To hold a sputter chamber at 0.05 to 0.15 mbar against a 2 L/s pump, a needle must meter a trace of argon from 0.7 bar, and also shut it off completely. Heights are from the floor of the valve's 6.8 mm bore: an O-ring of 3.5 x 1 lies there in a recess 5.6 mm wide and 0.8 mm deep, and below it the brass body has 6.5 mm of length for a seat that can be lapped to each needle. The hand spindle rises 0.5 mm a turn for three turns; shut, its flat nose stands at 1.5 mm, and a 1.5 mm pin crosses its 3.5 mm bore at 3.3 mm to lift the needle, of which we need 200 a year.

Metering and shutting off want different shapes, so this needle has one for each. A cone tapering 1:50 meters: once the pin has taken up its play, each turn widens the gap by only 0.5 × 0.02/2 = 0.005 mm. So slender a cone would jam if it were also screwed tight. A 6.4 mm flange therefore closes on the O-ring, squeezes it by 20% and stops on the metal round the recess.

The cone is 7 mm long and 3.22 mm thick at the flange. The flange is 1.5 mm thick, which just fills the space under the spindle's nose.

The needle mustn't be pushed sideways by the spindle. Its 3.2 mm stem hangs loosely in the 3.5 mm bore, with a 1.8 mm eye on the 1.5 mm pin, so the cone follows its seat alone. The argon pushes it inwards and takes up the play. I turn it from 316 bar and grind the cone.

CAD program (CadQuery, mm):

```python
"""Valve needle. It floats on a pin in the spindle's bore and follows its seat alone, so no side load reaches the cone. The gas keeps it drawn against the pin; a turn opens a gap of 0.005."""

import cadquery as cq

VALVE_FLOOR = 28
TIP_D = 6.4
SPINDLE_NOSE = 26.5
SPINDLE_CROSS_AT = 24.7
NEEDLE_D = 3.22
NEEDLE_TAPER = 1 / 50
NEEDLE_L = 7
NEEDLE_STEM_D = 3.2
NEEDLE_STEM_TO = 5.5
NEEDLE_EYE = 1.8
NEEDLE_FLANGE_T, NEEDLE_EYE_AT = VALVE_FLOOR - SPINDLE_NOSE, VALVE_FLOOR - SPINDLE_CROSS_AT
NEEDLE_TIP_D = NEEDLE_D - NEEDLE_TAPER * NEEDLE_L
EDGE = 0.5

needle = (
    cq.Workplane("XZ")
    .polyline([
        (0, -NEEDLE_L),
        (NEEDLE_TIP_D / 2, -NEEDLE_L),
        (NEEDLE_D / 2, 0),
        (TIP_D / 2, 0),
        (TIP_D / 2, NEEDLE_FLANGE_T),
        (NEEDLE_STEM_D / 2, NEEDLE_FLANGE_T),
        (NEEDLE_STEM_D / 2, NEEDLE_STEM_TO),
        (0, NEEDLE_STEM_TO),
    ])
    .close()
    .revolve(360, (0, 0, 0), (0, 1, 0))
    .faces("<Z or >Z")
    .edges("%CIRCLE")
    .chamfer(EDGE)
)
eye = cq.Workplane("XZ").center(0, NEEDLE_EYE_AT).circle(NEEDLE_EYE / 2).extrude(TIP_D, both=True)

result = needle.cut(eye)
```
